When a drone is folded for the road, each arm swings back level about an upright pin and has to be caught and held by something the user just pushes it into.

- The arm is a painted aluminium tube, 35 mm outside. It is caught 110 mm from the pin and arrives square to its own length.
- The catch is carried by a post on the fixed arm. The post's flat seat lies 23.3 mm behind the axis of the caught tube, in a groove 12.4 mm wide, with a central pilot hole for a 2.9 mm thread-forming screw (pan head 5.5 mm across, 2.4 mm high).
- The screw must not touch the tube.
- Worst load: the drone stood on its side, when the arm pulls with 4.7 N m about the pin, 43 N at the catch.
- In and out by hand, many times a season, in dust and sun. Make 400 a year.

A spring that is also the seat needs no latch, so the piece is a C that snaps round the tube. It is 5 mm thick and 26 mm wide, and wraps 244 degrees of a 35 mm bore. Its rounded tips leave a mouth of about 29 mm, so each jaw gives 3 mm as the tube passes.

I estimate that it holds about 90 N on dry paint and 55 N when the surface is slippery, against the 43 N needed. Both figures depend on friction and are to be tested, as is the wear of the jaws.

The back carries a flat 12 mm wide that fits the post's groove, so one screw is enough to stop it turning. The head sits in a recess 2.8 mm deep, 0.4 mm clear of the tube, with a 3 mm floor under it.

PA12 bends repeatedly without cracking, and powder printing suits 400 a year.

The model, in build123d:

```python
"""Arm clip. A springy C that holds the folded arm with about 90 N, or 10 N m at the hinge; the screw's head is sunk in its back."""

from build123d import *

CLEAR = {3: 3.4, 4: 4.5, 5: 5.5}
RIGHT = (1, 0, 0)
OUTER_D = 35
CLIP_W = 26
CLIP_WALL = 5
CLIP_WRAP = 122
CLIP_RECESS = 2.8
CLIP_FLOOR = 3
CLIP_BACK = 12


def rod(at, along, d, length, mode=Mode.ADD):
    with BuildSketch(Plane(origin=at, z_dir=along)) as sketch:
        Circle(d / 2)
    extrude(sketch.sketch, amount=length, mode=mode)


JAW_R, JAW_SEAT = (OUTER_D + CLIP_WALL) / 2, OUTER_D / 2 + CLIP_RECESS + CLIP_FLOOR

with BuildPart() as part:
    with BuildSketch():
        with BuildLine(mode=Mode.PRIVATE) as middle:
            CenterArc((0, 0), JAW_R, -CLIP_WRAP, 2 * CLIP_WRAP)
        SlotArc(middle.wire(), CLIP_WALL)
        with Locations((JAW_SEAT, 0)):
            Rectangle(JAW_SEAT - JAW_R, CLIP_BACK, align=(Align.MAX, Align.CENTER))
    extrude(amount=CLIP_W / 2, both=True)
    rod((0, 0, 0), RIGHT, 6, JAW_SEAT - CLIP_FLOOR, Mode.SUBTRACT)
    rod((0, 0, 0), RIGHT, CLEAR[3], JAW_SEAT, Mode.SUBTRACT)

result = part.part
```
